- One half of the front hip belt on a wearable frame; two meet at a buckle on the belly.
- Distances run round the body from the buckle's middle. The buckle takes 38 mm webbing, with a 4 mm bar at 33 mm and a 3 mm lock bar at 47 mm.
- The cloth hip wing begins at 180 mm, with a finger 44 mm high to fasten to.
- An upper belt, also from the wing, is sewn onto this one's outer face. Its end lies 118 mm from the buckle's middle, and can't pass through the buckle.
- Pull: 120 N when both hip drives peak.
- The frame's widest setting needs 28 mm more on each half than the one these distances are for. Slim wearers draw in up to 65 mm.
- Adjusted while worn, without tools. Eight a year are needed.

The buckle fixes the width at 38 mm. In 1.5 mm webbing, 120 N makes 120 / (38 x 1.5) = 2.1 MPa, which is little, so the design is about length and ends.

At the wing the belt is sewn over a 22 mm lap on the cloth finger. At the buckle it turns round the 4 mm bar and comes back under the lock bar, which pinches it harder as the belt pulls. About 90 mm of tail is left from the bar. The widest frame takes 28 mm of that, and the lock bar sits 14 mm from the first, so some 48 mm still stands out to grip. The strip is straight, so both halves are one piece, turned over for the other side.

The part in build123d (millimetres):

```python
"""Lower belt, drawn as the left half is worn. The origin is the middle of the hip axis; x runs backward, z up, and the left side is -y.
Distances along the strip count from beside the hip axis: the wing begins at -92, and the buckle's middle is at -272."""

import math
from bisect import bisect
from itertools import accumulate
from build123d import *

HIP_HALF_WIDTH = 184                # to the hip plates' inner faces, at the second of four settings
LAY = 0.05                          # between layers of cloth
WEBBING_T = 1.5
WING_TOP = 197
WING_LOW = 122
FRONT_X = -30
FRONT_R = 100
FRONT_Y = HIP_HALF_WIDTH - FRONT_R
WING_FRONT = [(136, WING_LOW, 30), (76, 4, 30), (42, -61, 15), (-34, -59, 25), (-68, -32, 30), (-92, 4), (-92, 48), (-38, 48, 10), (-17, 88, 40), (3, 116, 20),
              (30, 124), (30, 128), (19, 133, 3), (1, 171, 3), (50, 177, 60), (106, WING_TOP, 40)]
BELT_W, BELT_Z, BELT_LAP = 38, 30, 22
BUCKLE_BAR_Y = 33
BUCKLE_BAR_D = 4
LOCK_BAR_Y, LOCK_BAR_D, BUCKLE_TAIL = 47, 3, 90         # the ladder lock, and the webbing that is left to let out


def outline(corners):
    """A face from its corners (x, y); a third number is that corner's radius."""
    with BuildSketch() as face:
        area = sum(a[0] * b[1] - b[0] * a[1] for a, b in zip(corners, corners[1:] + corners[:1]))
        Polygon(*[c[:2] for c in (corners if area > 0 else corners[::-1])], align=None)
        for x, y, radius in (c for c in corners if len(c) == 3):
            fillet(face.vertices().sort_by_distance((x, y, 0))[0], radius)
    return face.sketch


def course(circles, laps=(0, 0), zero=None):
    """The mid-line of a strip that runs over circles (x, y, r): r > 0 turns left, r < 0 right, 0 is an end; it leaves a first and last circle after their laps.
    Gives runs (distance, x, y, heading, length, radius). zero: (run, the distance at which it starts)."""
    lines = []
    for (x0, y0, r0), (x1, y1, r1) in zip(circles, circles[1:]):
        apart = math.hypot(x1 - x0, y1 - y0)
        heading = math.atan2(y1 - y0, x1 - x0) - math.asin((r1 - r0) / apart)
        lines.append((x0 + r0 * math.sin(heading), y0 - r0 * math.cos(heading), heading, math.sqrt(apart ** 2 - (r1 - r0) ** 2), 0))
    runs = []
    for line, after, (_, _, r) in zip(lines, lines[1:] + [None], circles[1:]):
        runs.append(line)
        if r:
            length = abs(r) * ((after[2] - line[2]) * math.copysign(1, r) % math.tau) if after else laps[1]
            runs.append((*along((0, *line), line[3]), length, r))
    if r := circles[0][2]:
        runs.insert(0, (*along((0, *lines[0][:3], 0, r), -laps[0]), laps[0], r))
    starts = [0, *accumulate(run[3] for run in runs)]
    shift = zero[1] - starts[zero[0]] if zero else 0
    return [(s + shift, *run) for s, run in zip(starts, runs)]


def along(run, s):
    """Place and heading at distance s on a run."""
    start, x, y, heading, _, r = run
    if not r:
        return x + (s - start) * math.cos(heading), y + (s - start) * math.sin(heading), heading
    turned = heading + (s - start) / r
    return x + r * (math.sin(turned) - math.sin(heading)), y - r * (math.cos(turned) - math.cos(heading)), turned


def face_at(runs, s, height=0.0):
    """The plane that touches the strip's mid-surface at distance s: x along it, y up."""
    x, y, heading = along(runs[max(bisect([run[0] for run in runs], s) - 1, 0)], s)
    return Plane((x, y, height), x_dir=(math.cos(heading), math.sin(heading), 0), z_dir=(math.sin(heading), -math.cos(heading), 0))


def rolled(runs, blank, t):
    """The flat blank, t thick, laid along the runs."""
    between = lambda a, b: (lambda cut: cut.faces() if cut else [])(blank & Pos((a + b) / 2, 0) * Face.make_rect(b - a, 4000))
    corners, solids = sorted({round(v.X, 6) for v in blank.vertices()}), []
    for run in runs:
        start, x, y, heading, length, r = run
        if not r:
            place = face_at([run], start).location * Pos(-start, 0, -t / 2)
            solids += [place * Solid.extrude(face, (0, 0, t)) for face in between(start, start + length)]
            continue
        centre = Plane((x - r * math.sin(heading), y + r * math.cos(heading), -1000), z_dir=(0, 0, 1), x_dir=(-r * math.sin(heading), r * math.cos(heading), 0))
        steps = [start, *[s for s in corners if start + 1e-3 < s < start + length - 1e-3], start + length]
        for a, b in zip(steps, steps[1:]):
            for face in between(a, b):
                stations, sections = [a + (b - a) * k / 8 for k in range(9)], []
                for s in stations:
                    cut = face.intersect(Edge.make_line((min(max(s, a + 1e-5), b - 1e-5), -1000), (min(max(s, a + 1e-5), b - 1e-5), 1000)))
                    low, high = (pick(v.Y for v in cut.vertices()) for pick in (min, max))
                    sections.append((face_at([run], s), low, high))
                across = lambda plane, low, high, thick: Wire.make_polygon([plane.from_local_coords((0, h, n * thick / 2)) for h, n in ((low, -1), (low, 1), (high, 1), (high, -1))])
                if max(abs(low - sections[0][1]) + abs(high - sections[0][2]) for _, low, high in sections) < 1e-6:
                    solids.append(Solid.revolve(Face(across(*sections[0], t)), math.degrees((b - a) / abs(r)), Axis(centre.origin, (0, 0, r))))
                else:
                    middle = face_at([run], (a + b) / 2).origin - centre.origin
                    seam = Plane(centre.origin, x_dir=(-middle.X, -middle.Y, 0), z_dir=(0, 0, 1))
                    barrel = Solid.make_cylinder(abs(r) + t / 2, 2000, seam) - Solid.make_cylinder(abs(r) - t / 2, 2000, seam)
                    solids += (barrel & Solid.make_loft([across(*section, t + 2) for section in sections])).solids()
    return solids[0].fuse(*solids[1:], tol=1e-4).clean()


def front_bend(inset):
    return FRONT_X, -FRONT_Y, FRONT_R - inset


BUCKLE_LOOP = (BUCKLE_BAR_D + WEBBING_T + LAY) / 2
LOCK_LOOP = (LOCK_BAR_D + WEBBING_T + LAY) / 2
LOCK_BAR_X = BUCKLE_LOOP - WEBBING_T - LAY - LOCK_LOOP
BELT_INSET = -(WEBBING_T + LAY) / 2
BELT_X = FRONT_X - FRONT_R + BELT_INSET


def buckle_end(x, bend, layers):
    """Circles on which a belt at x comes from its free tail, under the buckle's lock bar and round its bar, and the laps; the tail lies so many layers outside the belt's bend."""
    tail = (*bend[:2], -bend[2] - layers * (WEBBING_T + LAY))
    return [tail, (x - BUCKLE_LOOP + LOCK_BAR_X, -LOCK_BAR_Y, LOCK_LOOP), (x - BUCKLE_LOOP, -BUCKLE_BAR_Y, -BUCKLE_LOOP), bend], (BUCKLE_TAIL + BUCKLE_BAR_Y + bend[1], 0)


def lower_belt_blank():
    circles, laps = buckle_end(BELT_X, front_bend(BELT_INSET), 3)
    runs = course([*circles, (0, -HIP_HALF_WIDTH + BELT_INSET, 0)], laps, zero=(7, FRONT_X))
    end = min(s for s, *_ in WING_FRONT) + BELT_LAP
    return runs, outline([(s, BELT_Z + way * BELT_W / 2) for s, way in ((runs[0][0], -1), (end, -1), (end, 1), (runs[0][0], 1))]), WEBBING_T


blank = lower_belt_blank()
side = "left"

with BuildPart() as piece:
    add(rolled(*blank))
    if side == "right":
        mirror(about=Plane.XZ, mode=Mode.REPLACE)

result = piece.part
```
